Our dumper's oil tank comes in two halves so that the suction strainer can be cleaned. The lower half is rectangular tube, 101.6 x 254 mm outside with a 3.2 mm wall. Design the rim on its open top. The upper half closes down on it through a 1.5 mm rubber gasket, with M5 screws from above that must hold in your part; the upper half will be drilled to match.

The strainer is 46 mm across and has to pass through. A handlebar runs 22 mm outside the tank's right wall. On that side a mounting pad reaches up to the rim and hangs part of the tank's weight on it, so the thin wall is spared. The pad is 12.7 mm thick, and its top edge will be notched wherever a screw's tip comes through the rim. There is no pressure, but hot oil splashes and the machine shakes. 400 a year.

Screws from above must find their thread in the rim, so its thickness comes first. 6.35 mm gives an M5 thread more than its own diameter of grip, with no loose nuts. It is an S235 ring, laser cut, tapped and welded on the tube's end.

The ring reaches 15 mm beyond the tube, to 131.6 × 284 mm. That leaves 7 mm to the handlebar and puts the screws 8 mm outside the wall, where they need no sealing from the oil. There are 16: six along each long side at 44 mm pitch and two across each end. Close spacing keeps the gasket pressed between them.

The opening is 91 × 244 mm, 2 mm inside the tube's bore all round. The tube's end is thus fully covered, and the strainer still drops through easily. The same thickness gives the mounting pad a solid edge to be welded to.

The model, in FreeCAD:

```python
"""Body flange."""

import FreeCAD as App
import Part
from FreeCAD import Vector

T6 = 6.35
SIDES = (1, -1)  # right, left
TANK = (101.6, 254, 3.175)
FLANGE = 15
FLANGE_SCREWS = [(s * (TANK[0] / 2 + 8), 44 * i - 110) for s in SIDES for i in range(6)] + [(x, s * (TANK[1] / 2 + 8)) for s in SIDES for x in (-22, 22)]


def rounded(w, h, r, t):
    box = Part.makeBox(w, h, t, Vector(-w / 2, -h / 2, -t / 2))
    return box.makeFillet(r, [e for e in box.Edges if e.BoundBox.ZLength > t / 2])


def tank_plan(grow, t):
    return rounded(TANK[0] + 2 * grow, TANK[1] + 2 * grow, 3 * TANK[2] + grow, t)


t = T6
hole = 5

screws = [Part.makeCylinder(hole / 2, t, Vector(x, y, -t / 2)) for x, y in FLANGE_SCREWS]
result = tank_plan(FLANGE, t).cut(tank_plan(-TANK[2] - 2, t)).cut(screws)

Part.show(result)
```
